480 a year, eight to each cargo drone. The part lies on the outer face of a carbon propeller's hub and spreads the pressure of the screws that hold the propeller to its motor.

Datum: the rotor's axis, at the hub's outer face. The hub is 36 mm across and 8 mm thick. Six M4 countersunk screws pass through it on a 23 mm circle. An M6 button-head screw on the axis, with a 10.5 mm head, enters the adapter below and keeps the part in place.

The propeller pulls with up to 255 N and takes 15 N m, at up to 3,500 rpm, in rain and dust. Nothing should stand beyond the hub's rim, and the six screw heads must not stand proud.

The part turns at 3,500 rpm, so it should be round, light and true. I turn it from 6061 as a flat ring and drill and countersink it in a jig.

The countersinks settle the sizes. Each is 9.2 mm across, so on the 23 mm circle they reach out to 32.2 mm. A 34 mm outside leaves a narrow land inside the 0.5 mm edge break and stays within the 36 mm hub. Neighbouring countersinks keep 2.3 mm between them, and the M6 head clears them by 1.6 mm.

A countersink is (9.2 - 4.5) / 2 = 2.35 mm deep. At 4 mm thick, 1.65 mm of straight hole remains under each head. Even if the screws alone took the torque, each would see 15 / (6 x 0.0115) = 217 N. The middle hole is 6.6 mm, clear of the M6 screw.

The model, in FreeCAD:

```python
"""Propeller cap."""

import FreeCAD as App
import Part
from FreeCAD import Vector
from math import cos, radians, sin


def around(radius, angles, z=0):
    return [Vector(radius * cos(radians(a)), radius * sin(radians(a)), z) for a in angles]


CLEAR = {3: 3.4, 4: 4.5, 5: 5.5, 6: 6.6, 12: 12.5}
SINK_D = 9.2
LEAD_IN = 0.5
CAP_D, CAP_T = 34, 4
HUB_BOLTS = around(11.5, range(0, 360, 60), CAP_T)
DOWN = Vector(0, 0, -1)


def ring(bore, d, height, edge):
    """A ring standing on z = 0, with its outer edges broken."""
    disc = Part.makeCylinder(d / 2, height)
    rims = [e for e in disc.Edges if isinstance(e.Curve, Part.Circle)]
    return disc.makeChamfer(edge, rims).cut(Part.makeCylinder(bore / 2, height))


part = ring(CLEAR[6], CAP_D, CAP_T, LEAD_IN)

# 90 degree countersinks, so each is as deep as the radius it loses
sink_depth = (SINK_D - CLEAR[4]) / 2
for p in HUB_BOLTS:
    part = part.cut(Part.makeCylinder(CLEAR[4] / 2, CAP_T, p, DOWN))
    part = part.cut(Part.makeCone(SINK_D / 2, CLEAR[4] / 2, sink_depth, p, DOWN))

result = part.removeSplitter()
Part.show(result)
```
